A telescoping arm, 62 mm square and up to 62.3, slides by hand in a square steel rail. The rail's bore varies from 66.4 to 69.6. The arm must not touch the steel; it runs on small bearing pieces near the rail's mouth, one in each wall.

Datum is the wall's inner face. The wall is 4 mm thick and has a 24 mm hole for the piece. Shim rings, 25 inside and 35 outside, can be laid under it, up to 2 mm in all, to suit the rail as measured. The piece goes in from inside, and the arm then keeps it there. A guide on the arm's tail passes over it and leaves a lane 37 wide.

The worst load is 3.0 kN, and one face of the arm has a 16 mm slot along its middle. No grease, and grit and rain are likely. Sixteen per lifter, 640 a year.

Acetal slides dry on the arm and takes up no water to speak of. The piece is round, so I turn it.

The tightest rail sets the thickness. It leaves (66.4 - 62.3) / 2 = 2.05 mm a side, so a disc of 1.75 fits there with 0.3 to spare, and shims fill wider rails.

The disc is 35 across, like the shims, and passes the 37 mm lane. A 1 mm bevel round its sliding face lets the arm ride on. Only the ring outside the shims' 25 mm bore has steel behind it. That is about 364 mm², of which the slot takes some 135, so 3.0 kN presses with 13 MPa. I allow 16.

A spigot of 24.1 is pressed into the 24 mm hole, with a 0.5 mm lead. It is 4 long, the wall's thickness, so it never stands out of the rail and still enters 2 mm with the thickest shims.

The model, in FreeCAD:

```python
"""Slide pad. Its spigot is pressed into the rail's wall from inside, and the arm shuts it in."""

import FreeCAD as App
import Part
from FreeCAD import Vector

RAIL_WALL = 4
SLIDE_HOLE = 24
SLIDE_D = 35
SLIDE_T = 1.75
SLIDE_GRIP = 0.1


def turned(profile):
    """A round piece from its (radius, z) outline."""
    points = [Vector(x, 0, z) for x, z in profile]
    face = Part.Face(Part.makePolygon(points + points[:1]))
    return face.revolve(Vector(0, 0, 0), Vector(0, 0, 1), 360)


SLIDE_SPIGOT, SLIDE_LEAD, SLIDE_BEVEL = SLIDE_HOLE + SLIDE_GRIP, 0.5, 1

spigot, r, lead = SLIDE_SPIGOT / 2, SLIDE_D / 2, SLIDE_LEAD

result = turned([(0, -RAIL_WALL), (spigot - lead, -RAIL_WALL), (spigot, lead - RAIL_WALL), (spigot, 0), (r, 0), (r, SLIDE_T - SLIDE_BEVEL), (r - SLIDE_BEVEL, SLIDE_T), (0, SLIDE_T)])
Part.show(result)
```
